- Joins a breaker's heater strip to the customer's cable. It carries 63 A continuously and up to 20 kA in a fault.
- Datum: the axis of an M8 terminal bolt and the moulded seat around it. The nut is trapped below the seat. A cable lug with an 8.4 mm hole is tightened to 10 N m, and the part must not turn.
- The pocket is 23.1 mm wide at the seat. The case ends 9.5 mm outward of the axis.
- M2.5 screws come through the seat from behind, 9 mm inward of the axis and 7.5 mm to each side.
- The heater's tab is 12 mm wide. Its inner face is 16 mm inward of the axis and starts 19 mm above the seat. The heater crosses over at 31 mm.
- A steel yoke stands 20.5 mm inward. Touching it would bypass part of the heater.
- Needed: 60,000 a year, for cabinet air up to 40 °C.

The cable lies flat and the heater stands upright, so one copper strip with a single bend joins them. A progressive die pierces, taps and bends it.

The sheet is 2.5 mm thick, which gives the M2.5 screws one diameter of thread without a drawn collar. The inner bend radius is also 2.5 mm.

The pad is 22.6 mm wide in a 23.1 mm pocket, so the walls stop it turning when the bolt is tightened. Beyond the pad the strap narrows to the heater's 12 mm. That leaves 30 mm², or 63 / 30 = 2.1 A/mm².

The upright's outer face meets the heater 16 mm from the bolt. It ends 28 mm above the seat, which gives a lap of 9 × 12 mm for brazing and stays 3 mm below the heater's crossing. Its inner face is 2 mm from the yoke.

Silver plating keeps the bolted face from growing a resistive oxide.

The part in FreeCAD (millimetres):

```python
"""Load terminal.

Y = 0 is the case's rear face, 27 mm below the seat. The bolt's axis lies at X = -80, Z = 0, and +X points inward.
"""

import math

import FreeCAD as App
import Part
from FreeCAD import Vector

SEAM = 78
SEAT = 27
BOLT_X = 80
BOLT_HOLE = 8.4
COPPER_T = 2.5
PAD_W = 22.6
PAD_L = 22
PAD_END = 89
PAD_MID = SEAT + COPPER_T / 2
PAD_SCREW_X = 71
PAD_SCREW_Z = 7.5
HEATER_W = 12
LAP_X = -64
LAP_Y = (46, 55)
LOAD_PATH = [(-PAD_END, PAD_MID), (LAP_X + COPPER_T / 2, PAD_MID), (LAP_X + COPPER_T / 2, LAP_Y[1])]
SCREW_D = 2.5


def strip(path, thickness, radius):
    """Section of a bent strip along its centre line; radius is the inner one."""
    (x_end, y), (x, _), (_, y_end) = path
    half = thickness / 2
    outer = radius + thickness
    cx, cy = x - half - radius, y + half + radius
    c = math.sqrt(0.5)
    a = [
        Vector(x_end, y - half, 0),
        Vector(cx, y - half, 0),
        Vector(x + half, cy, 0),
        Vector(x + half, y_end, 0),
        Vector(x - half, y_end, 0),
        Vector(x - half, cy, 0),
        Vector(cx, y + half, 0),
        Vector(x_end, y + half, 0),
    ]
    edges = [
        Part.LineSegment(a[0], a[1]).toShape(),
        Part.Arc(a[1], Vector(cx + outer * c, cy - outer * c, 0), a[2]).toShape(),
        Part.LineSegment(a[2], a[3]).toShape(),
        Part.LineSegment(a[3], a[4]).toShape(),
        Part.LineSegment(a[4], a[5]).toShape(),
        Part.Arc(a[5], Vector(cx + radius * c, cy - radius * c, 0), a[6]).toShape(),
        Part.LineSegment(a[6], a[7]).toShape(),
        Part.LineSegment(a[7], a[0]).toShape(),
    ]
    return Part.Face(Part.Wire(edges))


path = LOAD_PATH
width = HEATER_W
side = -1

section = strip(path, COPPER_T, COPPER_T)
section.translate(Vector(0, 0, -PAD_W / 2))
strap = section.extrude(Vector(0, 0, PAD_W))

pad_x = side * (PAD_END - PAD_L / 2)
pad = Part.makeBox(PAD_L, SEAM, PAD_W, Vector(pad_x - PAD_L / 2, 0, -PAD_W / 2))
pad = pad.makeFillet(1.5, [e for e in pad.Edges if e.BoundBox.YLength > SEAM / 2])
tail = Part.makeBox(2 * BOLT_X, SEAM, width, Vector(-BOLT_X, 0, -width / 2))
strap = strap.common(pad.fuse(tail).removeSplitter())

holes = [Part.makeCylinder(BOLT_HOLE / 2, SEAM, Vector(side * BOLT_X, 0, 0), Vector(0, 1, 0))]
for z in (-PAD_SCREW_Z, PAD_SCREW_Z):
    holes.append(Part.makeCylinder(SCREW_D / 2, SEAM, Vector(side * PAD_SCREW_X, 0, z), Vector(0, 1, 0)))
strap = strap.cut(holes).removeSplitter()

result = strap
Part.show(result)
```
